- Bears a steered wheel's kingpin in the front axle of a tow tractor, above and below the knuckle.
- Each sits in a lug 25 mm thick with a 36 mm bore. The lugs' inner faces, the datum, stand 100 mm apart.
- Between them go the knuckle, 80 mm high, a thrust bearing of 11 mm, a shim of about 1 mm and 0.2 mm of play. The bushes may use the rest.
- The kingpin measures 29.99 mm and swings by up to 40°.
- The thrust bearing's washer, 32 to 47 mm across, presses on the upper bush with 12.5 kN in a hard stop. The lower bush then takes about 27 kN sideways.
- Grease arrives through the lug at half its thickness.
- Road dirt and water are present; service is by grease gun.
- 600 a year.

Slow swinging under high load, with grease and dirt, suits phosphor bronze on a hard pin. The 27 kN on 30 × 24.4 mm is about 37 MPa, which is high, so regular greasing matters.

Of the 100 mm between the lugs, 7.8 is left over. Each bush therefore gets a flange 3.9 mm thick. At 50 mm across, it carries the whole thrust washer: 12.5 kN on 931 mm² is 13 MPa. The same bush fits above and below.

The body is 36.07 mm across for a press fit in the 36 mm bore. Pressing closes the inside by about 0.06 mm, so it is turned to 30.09 and ends near 30.03, with 0.04 mm of play on the pin. Bore and seat are turned in one holding, which keeps the wall even. A 3 mm hole at half the lug's thickness lets the grease through. A pin that swings only 40° each way can't carry it all round from one hole, and in a plain bore the loaded side may run dry. A ring groove 4 mm wide and 1 mm deep therefore runs round the bore at the hole's height. It is wider than the hole, so the hole opens wholly inside it, and 2 mm of wall stay behind it. With the flange the bore is 28.4 mm long; less the groove, that leaves the 24.4 mm that bear the 27 kN.

The model, in build123d:

```python
"""Kingpin bush."""

from build123d import *

X = Vector(1, 0, 0)
Z = Vector(0, 0, 1)
CUT, VIA = Mode.SUBTRACT, "via"
KINGPIN_D = 30
LUG_T = 25
BUSH_D = 36
BUSH_FLANGE = 3.9


def at(point, axis=Z, x=None):
    return Plane(Vector(point), x_dir=x, z_dir=axis).location


def turned(profile, place=Location(), arc=360, mode=Mode.ADD):
    """Revolves (radius, z) points about the z axis of place. A point marked VIA lies on an arc between its neighbours."""
    with BuildSketch(Plane(place * Rot(0, 0, -arc / 2 * (arc < 360)) * Rot(90, 0, 0))) as sketch:
        with BuildLine():
            for a, b, c in zip(profile, [*profile[1:], *profile[:1]], [*profile[2:], *profile[:2]]):
                if VIA in b:
                    ThreePointArc(a, b[:2], c)
                elif VIA not in a and a != b:
                    Line(a, b)
        make_face()
    revolve(sketch.sketch, Axis(place), arc, mode=mode)


def pegs(seats, d, z0, z1, mode=Mode.ADD):
    with Locations(*[seat * Pos(0, 0, (z0 + z1) / 2) for seat in seats]):
        Cylinder(d / 2, abs(z1 - z0), mode=mode)


def holes(seats, d, depth):
    """Holes under the seats of screws, down to depth."""
    pegs(seats, d, 0, -depth, CUT)


r, bore = BUSH_D / 2 + 0.035, KINGPIN_D / 2 + 0.045
with BuildPart() as part:
    turned([(bore, -LUG_T), (r - 0.5, -LUG_T), (r, 1.5 - LUG_T), (r, 0), (25, 0), (25, BUSH_FLANGE), (bore + 0.5, BUSH_FLANGE), (bore, BUSH_FLANGE - 0.5)])
    holes([at((r, 0, -LUG_T / 2), X)], 3, 6)  # for grease
    pegs([Pos(0, 0, -LUG_T / 2)], 2 * (bore + 1), -2, 2, CUT)  # ring groove: takes the grease round to the loaded side

result = part.part
```
